- Datum: the centre of a Ø40 crank pin on a robot's link arm. This part ties a counterbalance's piston rod to that pin.
- Rod: stud M27 × 2, 28 long with a 4 mm relief; its shoulder lies 66 mm from the pin's centre.
- Pull along the rod: 25 to 40 kN in normal work, 55 kN at most.
- It swings about 155° round the pin, all day.
- On the pin run two needle bearings, 50 outside and 20 wide, with a seal 50 × 4 at each side and a grease nipple M6.
- It works in a slot 64 mm wide.
- 900 a year, in dust and spatter.

The slot allows 64 mm, and I take 56: room for both bearings, both seals and a 4 mm grease gap between the bearings. The nipple's hole enters at that gap, so grease reaches both.

The eye has a 38 mm radius round a 50 mm bore, so 13 mm of wall. Beside the bore the nipple's hole weakens one side: 13 × 56 + 13 × 50 = 1,378 mm², and 55 kN makes 40 MPa on average. That leaves C45 a wide margin for the peak at the bore's edge and for endless swinging.

A block of C45 is milled in three set-ups. The bore is finished slightly under 50 mm to hold the needle bearings' rings. It has a 0.8 mm lead-in at both ends: a seal is pressed in at each, and a sharp edge can cut it. The lower lead-in is cut through the bore with a back-chamfering tool, so it needs no further set-up. The neck is 48 mm wide and blends into the eye with 16 mm radii. Its M27 × 2 thread runs through to the bore, so the whole stud screws in until the rod's shoulder seats.

CAD program (build123d, mm):

```python
"""Rod eye. The origin lies on the pin's axis, in one side face of the eye; the pin's centre is at z = 28. The rod screws in from -x."""

import math
from collections import namedtuple
from build123d import *

X, Y, Z, ORIGIN = Vector(1, 0, 0), Vector(0, 1, 0), Vector(0, 0, 1), Vector(0, 0, 0)
CUT = Mode.SUBTRACT
LEAD_IN = 0.8
SEAT_FIT = 0.012
PITCH = {3: 0.5, 4: 0.7, 5: 0.8, 6: 1, 8: 1.25, 10: 1.5, 12: 1.75, 16: 2}
ROD_EYE_R = 38
ROD_EYE_W = 56
ROD_EYE_NECK = 66
Holes = namedtuple("Holes", "points out d depth kind pitch", defaults=(None,))  # kind: through, blind, flat, ream, dowel, bush, tap, tap through
Pocket = namedtuple("Pocket", "at out w h r rise mouth", defaults=(0,))  # mouth: how far above the floor a bore has its lead-in


def frame(at, out):
    """The plane at a point, looking along out; its y is up unless it lies level."""
    return Plane(at, x_dir=X if abs(out.Z) > 0.99 else Z.cross(out), z_dir=out)


def bored(at, out, d, depth):
    """A fitting bore with a lead-in."""
    return Pocket(Vector(at), out, d, d, d / 2, depth, depth)


def figure(plane, corners, grow=0):
    """A closed outline of (u, v) or (u, v, corner radius)."""
    with BuildSketch(plane) as sketch:
        turning = sum(a[0] * b[1] - a[1] * b[0] for a, b in zip(corners, [*corners[1:], corners[0]]))
        Polygon(*[c[:2] for c in (corners if turning > 0 else corners[::-1])], align=None)
        for u, v, r in (c for c in corners if len(c) > 2):
            fillet(sketch.vertices().sort_by_distance((u, v, 0))[0], r)
        if grow:
            offset(amount=grow)
    return sketch.sketch


def slab(at, out, w, h, r, amount, taper=0, mode=Mode.ADD):
    with BuildSketch(frame(Vector(at), out)) as sketch:
        if 2 * r >= max(w, h):
            Circle(r)
        elif r:
            RectangleRounded(w, h, r)
        else:
            Rectangle(w, h)
    return extrude(sketch.sketch, amount, taper=taper, mode=mode)


def turned(profile, at=ORIGIN, out=Z, mode=Mode.ADD):
    """Revolves (radius, height) or (radius, height, corner radius) about out."""
    plane = frame(Vector(at), out)
    return revolve(figure(Plane(plane.origin, x_dir=plane.x_dir, z_dir=-plane.y_dir), profile), Axis(plane.origin, out), mode=mode)


def tap_drill(d, pitch=None):
    return round(d - (pitch or PITCH[d]) + 0.01, 1)


def hole_shape(holes):
    _, out, d, depth, kind, pitch = holes
    reamed, point_angle = kind in ("dowel", "bush"), 118 if kind == "bush" else 140
    mouth = [(d / 2 + LEAD_IN / 2, 0), (d / 2, -LEAD_IN / 2)] if reamed else [(d / 2, 0)]
    floor = [(0, -depth)]
    if reamed or kind in ("tap", "blind"):
        r, past = (tap_drill(d, pitch) / 2, 2 * (pitch or PITCH[d])) if kind == "tap" else (round(d - 0.3, 1) / 2, 1) if reamed else (d / 2, 0)
        floor = [*([(r, -depth), (r, -depth - past)] if past else []), (0, -depth - past - r / math.tan(math.radians(point_angle / 2)))]
    return turned([(0, 0), *mouth, (d / 2, -depth), *floor], ORIGIN, out, Mode.PRIVATE)


def pocket_shape(f):
    if not f.mouth:
        return slab(*f[:6], mode=Mode.PRIVATE)
    rim = [(f.r + LEAD_IN, z) for z in sorted({f.mouth, f.rise})]
    return turned([(0, 0), (f.r, 0), (f.r, f.mouth - LEAD_IN), *rim, (0, f.rise)], f.at, f.out, Mode.PRIVATE)


def machine(features):
    """Cuts a piece's faces and seats, then its holes."""
    pockets = [pocket_shape(f) for f in features.values() if isinstance(f, Pocket)]
    groups = [(f.points, hole_shape(f)) for f in features.values() if isinstance(f, Holes)]
    for tools in (pockets, [Pos(Vector(p)) * hole for points, hole in groups for p in points]):
        if tools:
            add(tools, mode=CUT)


STUD_D = 27
STUD_PITCH = 2
NIPPLE_D = 6
ROD_EYE_BORE = 50
ROD_EYE_HALF = 24
ROD_EYE = {
    "bore": bored(Z * -0.5, Z, ROD_EYE_BORE - SEAT_FIT, ROD_EYE_W + 0.5),
    "thread": Holes([Vector(-ROD_EYE_NECK, 0, ROD_EYE_W / 2)], -X, STUD_D, 46, "tap through", STUD_PITCH),
    "nipple": Holes([Vector(0, -ROD_EYE_R, ROD_EYE_W / 2)], -Y, NIPPLE_D, 14, "tap through"),
}


def rod_eye_outline():
    with BuildSketch() as sketch:
        Circle(ROD_EYE_R)
        Rectangle(ROD_EYE_NECK, 2 * ROD_EYE_HALF, align=(Align.MAX, Align.CENTER))
        fillet(sketch.vertices().filter_by_position(Axis.X, -40, -10), 16)
    return sketch.sketch


with BuildPart() as p:
    extrude(rod_eye_outline(), ROD_EYE_W)
    machine(ROD_EYE)
    mouth = (ROD_EYE_BORE - SEAT_FIT) / 2 + LEAD_IN
    turned([(0, 0), (mouth, 0), (0, mouth)], mode=CUT)  # the bore's lower lead-in, for the seal that is pressed in there

result = p.part
```
